- Sits between a hand knob that turns and a centrifuge lid that must stand still while its rim seal is squeezed.
- Heights from the lid's flat seat: the knob's flat shoulder, 54 mm across, stops at 1.5 mm.
- The knob's 29.8 mm neck passes through. The hole in the lid opens to 30.8 mm at the seat.
- Load: about 430 N while turning. Drag here should stay under 0.8 N m, as the user closes the lid by hand.
- Both faces are anodised aluminium. They are wiped with 70% ethanol, so no grease lasts; steam reaches 121 °C.
- Needed: 1,500 a year.

Dry sliding on anodised aluminium, with steam and ethanol about, points to PTFE: friction is near 0.1 and nothing needs greasing.

Drag grows with radius, so the washer covers only the inner part of the shoulder. At 36 mm across it bears at a mean radius of 16.7 mm, and 430 × 0.1 × 0.0167 = 0.72 N m. Covering the full 54 mm shoulder would raise that by more than a quarter, past the limit.

The pressure is still only 430 N over 273 mm², or 1.6 MPa, which is low for a material that creeps.

The 30.2 mm hole turns freely on the neck, and the thickness is the 1.5 mm between the faces. A plain ring like this is turned and parted from tube, which needs no tooling and keeps the thickness even.

The model, in CadQuery:

```python
"""Thrust washer."""

import cadquery as cq

WASHER_OD = 36
WASHER_ID = 30.2
WASHER_T = 1.5

washer = (
    cq.Workplane("XY")
    .circle(WASHER_OD / 2)
    .circle(WASHER_ID / 2)
    .extrude(WASHER_T)
)

result = washer
```
